Input pinion of a planetary stage behind a servomotor. The stage gives 5:1 with a fixed ring of 72 teeth. The datum is the front face of the hub that drives the pinion.

- Hub: 6 H6 bore, 7.4 mm deep, 11 mm outside, of steel.
- Three planets with 26 teeth, module 0.4, 20 degrees, profile shift +0.5. Their axes lie 9.2 mm from the pinion's, and their faces reach from 1.1 to 7.1 mm ahead of the datum.
- A carrier turning at another speed starts at 7.2 mm and must not be touched.
- Torque: 1.46 N m at peak, both ways. Allow 1.35 for uneven sharing between the planets.
- 8,000 rpm, in grease, at about 95 °C.
- Little backlash is wanted.
- 3,000 a year.

5:1 with a 72-tooth ring needs 72 / 4 = 18 teeth. With no shift on either gear they would mesh at 8.8 mm; the planets' shift covers part of the way to 9.2, and 0.65 modules outward on the sun the rest. The mesh then works at 26 degrees, and the teeth are thinned by only 0.012 mm for backlash.

The toothed part is 6.7 mm long and ends 0.5 mm short of the carrier, which leaves 5.6 mm in mesh. At peak each mesh carries 175 N, and the flanks see about 1,130 MPa. That calls for a hard skin on a tough core: 16MnCr5, hobbed, case-hardened and ground.

Behind the teeth is a round shank, 7 mm long and 6.025 mm across, pressed into the hub. Even with the interference down to 0.012 mm it holds about 6 N m, so no key is needed. The shank is thinner than the teeth's 6.7 mm root circle, so it can be ground clear of them.

The model, in FreeCAD:

```python
"""First sun."""

import FreeCAD as App
import Part
from FreeCAD import Vector
from math import acos, cos, degrees, radians, sin, tan

EDGE = 0.3  # lead-in on turned edges
PRESS = 0.025  # interference of the suns' shanks
HUB_END = 34.5
MODULE, PRESSURE_ANGLE, THINNING = 0.4, 20, 0.012
SUN_TEETH = 18
SUN_SHIFT, ADDENDUM, DEDENDUM = 0.65, 0.9, 1.25
SUN_SHANK_D = 6
FIRST_FACE = 6
END_PLAY = 0.1
SUN_END_PLAY = 0.5
FIRST_SUN_SHANK_L = 7
THRUST_T = 0.5
THRUST_AT = 35
FIRST_PLANET_AT = THRUST_AT + THRUST_T + END_PLAY
FIRST_CARRIER_AT = FIRST_PLANET_AT + FIRST_FACE + END_PLAY
FIRST_SUN_FACE = FIRST_CARRIER_AT - SUN_END_PLAY - HUB_END


def polar(r, angle):
    return Vector(r * cos(radians(angle)), r * sin(radians(angle)), 0)


def tooth_r(teeth, height):
    """The radius that lies so many modules outside a gear's shifted datum circle."""
    return MODULE * (teeth / 2 + SUN_SHIFT + height)


def flank_angle(teeth, r, thinning):
    """Degrees from a tooth's middle to its involute flank at radius r."""
    pitch_r, involute = MODULE * teeth / 2, lambda a: tan(a) - a
    base_r = pitch_r * cos(radians(PRESSURE_ANGLE))
    widening = 2 * SUN_SHIFT * MODULE * tan(radians(PRESSURE_ANGLE)) - thinning
    return 90 / teeth + degrees(involute(radians(PRESSURE_ANGLE)) - involute(acos(min(base_r / r, 1))) + widening / 2 / pitch_r)


def gear_outline(teeth):
    """Involute teeth, the first on +x."""
    pitch_r, step = MODULE * teeth / 2, 360 / teeth
    low, high = tooth_r(teeth, -DEDENDUM), tooth_r(teeth, ADDENDUM)
    start = max(low, pitch_r * cos(radians(PRESSURE_ANGLE)))
    flank = [(r, flank_angle(teeth, r, THINNING)) for r in (start, (start + high) / 2, high)]
    foot, tip = flank[0][1], flank[2][1]
    edges = []
    for middle in (k * step for k in range(teeth)):
        if start > low:
            edges.append(Part.LineSegment(polar(low, middle - foot), polar(start, middle - foot)).toShape())
        edges.append(Part.Arc(*[polar(r, middle - a) for r, a in flank]).toShape())
        edges.append(Part.Arc(*[polar(high, middle + side * tip) for side in (-1, 0, 1)]).toShape())
        edges.append(Part.Arc(*[polar(r, middle + a) for r, a in reversed(flank)]).toShape())
        if start > low:
            edges.append(Part.LineSegment(polar(start, middle + foot), polar(low, middle + foot)).toShape())
        edges.append(Part.Arc(polar(low, middle + foot), polar(low, middle + step / 2), polar(low, middle + step - foot)).toShape())
    return Part.Face(Part.Wire(edges))


def sun_shank(length, d):
    r = (d + PRESS) / 2
    points = [(0, -length), (r - EDGE, -length), (r, -length + EDGE), (r, 0), (0, 0), (0, -length)]
    section = Part.Face(Part.makePolygon([Vector(x, 0, z) for x, z in points]))
    return section.revolve(Vector(0, 0, 0), Vector(0, 0, 1), 360)


face = FIRST_SUN_FACE
shank = FIRST_SUN_SHANK_L
shank_d = SUN_SHANK_D

gear = gear_outline(SUN_TEETH).extrude(Vector(0, 0, face))
gear = gear.fuse(sun_shank(shank, shank_d)).removeSplitter()

result = gear
Part.show(result)
```
